The shoulder of a rover's arm is driven by a worm gear, and this is its housing. We need one.

The datum is the output axis, halfway between the two side covers.
- Wheel: 74 mm across, 20 mm wide.
- Worm: axis 45 mm above, 27 mm across its thread. It runs in two 28 mm bearings whose outer faces are 90 mm apart and stand 2 mm out of the housing.
- Worm's end pieces: 34 mm square, with M3 screws 13.5 mm from its axis both ways.
- Side covers: they sit 17 mm each side of the middle, are centred by 75 mm spigots, and have M4 screws at (±38.5, ±17).
- Turntable plate: its top is 34 mm below. It is 6 mm thick, with a window 45 mm long and 49 mm wide under the gear. M5 screws come up through it at ±33.5 mm along and ±8 mm across.

The peak torque is 115 N·m, which puts 3.4 kN on the teeth.

The wheel's radius is 37 mm and the axis is only 34 mm above the plate, so the gear must dip into the plate's window. A round belly, 79 mm across, goes down with it. It reaches 5.5 mm below the foot, inside the plate's thickness, and keeps a 2 mm wall round the gear.

The rest is a box, 86 mm long, 34 mm thick and 96 mm from foot to top. I mill it from a block of 6061-T6, as a casting would need a pattern for one piece. A 75 mm pocket goes right through, clears the wheel and centres both covers.

One 28 mm bore runs from end to end for both worm bearings, so they line up. The worm's 27 mm thread passes through it.

All screws go into blind threads. At 115 N·m the pair in the foot that is pulled carries 115 / 0.0765 / 2 = 0.75 kN a screw, which M5 holds easily.

The model, in FreeCAD:

```python
"""Shoulder housing. Z is the output axis, Y points up and the worm lies along X."""

import math

import FreeCAD as App
import Part
from FreeCAD import Vector

SIDES = (-1, 1)
PITCH = {3: 0.5, 4: 0.7, 5: 0.8}
CENTRES, END = 45, 43
BOX_HALF = 17
END_SCREW = 13.5
WORM_BEARING = 28
SHOULDER_FOOT, SHOULDER_POCKET, SHOULDER_BELLY, FOOT_SCREWS = 34, 75, 79, (33.5, 8)  # the belly sinks into the turntable plate
CHEEK_SCREWS = (38.5, 17)


def corners(x, y):
    return [(x, y), (-x, y), (-x, -y), (x, -y)]


def facing(point, way):
    """A place on a face: Z points out of the metal, as a screw's head does."""
    return App.Placement(Vector(*point), App.Rotation(Vector(0, 0, 1), Vector(*way)))


def blind_hole(diameter, depth):
    """A drilled hole that ends in the point of a 140 degree drill."""
    point = diameter / 2 / math.tan(math.radians(70))
    drill = Part.makeCylinder(diameter / 2, depth, Vector(0, 0, -depth))
    return drill.fuse(Part.makeCone(0, diameter / 2, point, Vector(0, 0, -depth - point)))


def tapped_holes(places, size, depth):
    """Blind threads: the core hole goes 2.5 pitches deeper."""
    core = blind_hole(size - PITCH[size], depth + 2.5 * PITCH[size])
    thread = Part.makeCylinder(size / 2, depth, Vector(0, 0, -depth))
    hole = core.fuse(thread).removeSplitter()
    return [hole.transformed(place.toMatrix()) for place in places]


def worm_bore():
    """One bore for both of the worm's bearings, and the threads for the screws of its end pieces."""
    bore = Part.makeCylinder(WORM_BEARING / 2, 2 * END, Vector(-END, CENTRES, 0), Vector(1, 0, 0))
    places = [facing((way * END, CENTRES + y, z), (way, 0, 0)) for way in SIDES for y, z in corners(END_SCREW, END_SCREW)]
    return [bore] + tapped_holes(places, 3, 6)


def shoulder_block():
    box = Part.makeBox(2 * END, SHOULDER_FOOT + CENTRES + BOX_HALF, 2 * BOX_HALF, Vector(-END, -SHOULDER_FOOT, -BOX_HALF))
    belly = Part.makeCylinder(SHOULDER_BELLY / 2, 2 * BOX_HALF, Vector(0, 0, -BOX_HALF))
    block = box.fuse(belly).removeSplitter()
    upright = [e for e in block.Edges if e.BoundBox.ZLength > BOX_HALF]
    return block.makeFillet(9, [e for e in upright if abs(e.CenterOfMass.x) < SHOULDER_BELLY / 2])


housing = shoulder_block()
housing = housing.cut(Part.makeCylinder(SHOULDER_POCKET / 2, 2 * BOX_HALF, Vector(0, 0, -BOX_HALF)))
housing = housing.cut(worm_bore())
housing = housing.cut(tapped_holes([facing((x, y, way * BOX_HALF), (0, 0, way)) for way in SIDES for x, y in corners(*CHEEK_SCREWS)], 4, 12))
housing = housing.cut(tapped_holes([facing((x, -SHOULDER_FOOT, z), (0, -1, 0)) for x, z in corners(*FOOT_SCREWS)], 5, 8))

result = housing.removeSplitter()
Part.show(result)
```
